Air from a pusher fan 890 mm across has to reach the cooling pack of an outdoor generator set through this part, and 150 are needed a year. Measured from the fan's axis and from the engine-side face of the bulkhead round the pack, the blade tips sweep from 80 to 148 mm, the pack reaches 546 mm to each side, and posts behind the bulkhead take M8 bolts 578 mm to each side, level with the axis and 390 mm above and below. Four finger guards, 23 kg together, seat at 105 mm with M8 bolts 495 mm to each side, 380 mm above and below, and lap over top and bottom 470 mm from the axis with M8 bolts at 21 mm, 22 and 135 mm to each side; weld nuts behind the face and tapped strips inside top and bottom, welded in once the box is folded, take the guards' bolts; charge-air hoses pass 476 mm above and below, and the fan rocks with the engine on rubber mounts, which stand 320 mm to each side and about 730 mm below the axis.

The fan moves with the engine and the shroud doesn't, so the gap round the blades comes first. A 910 mm hole leaves 10 mm all round the tips, as drawn. That isn't yet shown to be enough: if the mounts give 10 × 320 / 730 = 4.4 mm, down on one side and up on the other, the tips touch the rim. The gap must be measured on the first set, standing and at start and stop, before more are cut. The face lies at 105 mm, inside the sweep of the blades, so that little air slips back round them. The box between face and pack lets the air spread over the cores.

The box is 1,100 mm wide, just over the pack's 1,092 mm. At 940 mm tall it fits inside the guards, stays 6 mm clear of the hoses and keeps a 15 mm rim above and below the hole. The two sides end in 50 mm lips, folded outward, which lie on the bulkhead and take the post bolts.

All of this folds from one laser-cut blank of 1.5 mm DC01, so 150 a year need no press tool. The guards load it lightly: 23 × 9.81 / 12 = 19 N a bolt. Powder coating protects it in the damp air stream.

The model, in build123d:

```python
"""Shroud.

The origin is on the fan's axis, in the face that the guards seat on. y points up, z toward the bulkhead, which lies at z = 105.
"""

import math
from build123d import *

SHEET = 1.5
BEND_R = 4
WALL = 50  # width of the lips on the bulkhead
CRANK_Z = 700
FAN_RISE = 340
FAN_D = 890
COOLER_HALF = 550
COOLER_BOLT_X = 578
SHROUD_BOLTS_Z = (650, 1040, 1430)
FAN_Z = CRANK_Z + FAN_RISE
SHROUD_H = 940
SHROUD_D = 105
FAN_GUARD_BOLT_X, FAN_GUARD_BOLTS_Z = 495, (-380, 380)
LAP_BOLTS_X = (22, 135)
LAP_BOLT_IN = 84
Y = Vector(0, 1, 0)
Z = Vector(0, 0, 1)
CUT = Mode.SUBTRACT
ON_BASE = (Align.CENTER, Align.CENTER, Align.MIN)
BOTH = (-1, 1)


def boss(d, starts, way, length, mode=Mode.ADD):
    """Cylinders that stand on the points."""
    with Locations(*[Plane(Vector(p), z_dir=way) for p in starts]):
        Cylinder(d / 2, length, align=ON_BASE, mode=mode)


def drill(d, starts, way, depth):
    boss(d, starts, way, depth, CUT)


def pierce(d, points, way=Z, reach=7):
    """Holes through the sheet that lies at the points."""
    drill(d, [Vector(p) - way * reach for p in points], way, 2 * reach)


def plate(corners, t, z=0, radius=0, mode=Mode.ADD):
    """A flat plate with this outline."""
    with BuildSketch(Plane.XY.offset(z)) as outline:
        Polygon(*corners, align=None)
        if radius:
            fillet(outline.vertices(), radius)
    extrude(outline.sketch, t, dir=Z, mode=mode)


def oblong(x0, x1, y0, y1):
    """Corners whose sides are bottom, right, top and left, in this order."""
    return [(x0, y0), (x1, y0), (x1, y1), (x0, y1)]


def flange(edge, span, flat, angle, t, r):
    """A bend and its flat leg. The edge's x points out of the sheet, y through it, z along it. Gives the leg's far edge."""
    hinge = Axis(edge.origin + edge.y_dir * (t + r if angle > 0 else -r), edge.z_dir * math.copysign(1, angle))
    with BuildSketch(Plane(edge.origin, edge.y_dir, edge.x_dir)) as root:
        Polygon(*oblong(0, t, *sorted(span)), align=None)
    revolve(root.sketch, hinge, abs(angle))
    about = Axis((0, 0, 0), hinge.direction)
    way = edge.x_dir.rotate(about, abs(angle))
    extrude(root.sketch.rotate(hinge, abs(angle)), flat, dir=way)
    return Plane(hinge.position + (edge.origin - hinge.position).rotate(about, abs(angle)) + way * flat, way, edge.z_dir)


def pan(corners, depths, lips=None, t=SHEET, r=BEND_R, spans=None):
    """A sheet with these outside corners, counter-clockwise, and a flange of the given depth on each side (0: none).

    lips: {side: (width, ends)} folds that flange again, over the sheet or, with a negative width, away from it.
    spans: {side: ends} shortens a flange. ends are two points on that side, or None for all of it.
    """
    lips, spans = lips or {}, spans or {}
    corners = [Vector(c) for c in corners]
    outs = [(b - a).normalized().cross(Z) for a, b in zip(corners, corners[1:] + corners[:1])]
    backs = [(r + t) * bool(depth) for depth in depths]
    flat = []
    for k, corner in enumerate(corners):
        m, n = outs[k - 1], outs[k]
        flat.append(corner - (n.cross(Z) * backs[k - 1] - m.cross(Z) * backs[k]) / m.cross(n).Z)
    plate([(p.X, p.Y) for p in flat], t)
    for k, depth in enumerate(depths):
        if not depth:
            continue
        edge = Plane(flat[k], outs[k], outs[k].cross(Z))
        whole = spans.get(k, (flat[k], flat[(k + 1) % len(flat)]))
        along = lambda ends: [(Vector(p) - flat[k]).dot(edge.z_dir) for p in ends or whole]
        rim = flange(edge, along(None), depth - (r + t) * (1 + (k in lips)), 90, t, r)
        if k in lips:
            width, ends = lips[k]
            flange(rim, along(ends), width - r - t if width > 0 else -width - r, math.copysign(90, width), t, r)


LAP_THREADS = [(side * x, 0) for side in BOTH for x in LAP_BOLTS_X]

with BuildPart() as part:
    pan(oblong(-COOLER_HALF, COOLER_HALF, -SHROUD_H / 2, SHROUD_H / 2), [SHROUD_D] * 4, {1: (-WALL, None), 3: (-WALL, None)})
    pierce(FAN_D + 20, [(0, 0)])
    pierce(9, [(side * COOLER_BOLT_X, z - FAN_Z, SHROUD_D) for side in BOTH for z in SHROUD_BOLTS_Z])
    pierce(9, [(side * FAN_GUARD_BOLT_X, z) for side in BOTH for z in FAN_GUARD_BOLTS_Z])
    pierce(9, [(x, end * SHROUD_H / 2, LAP_BOLT_IN) for x, _ in LAP_THREADS for end in BOTH], Y)

result = part.part
```
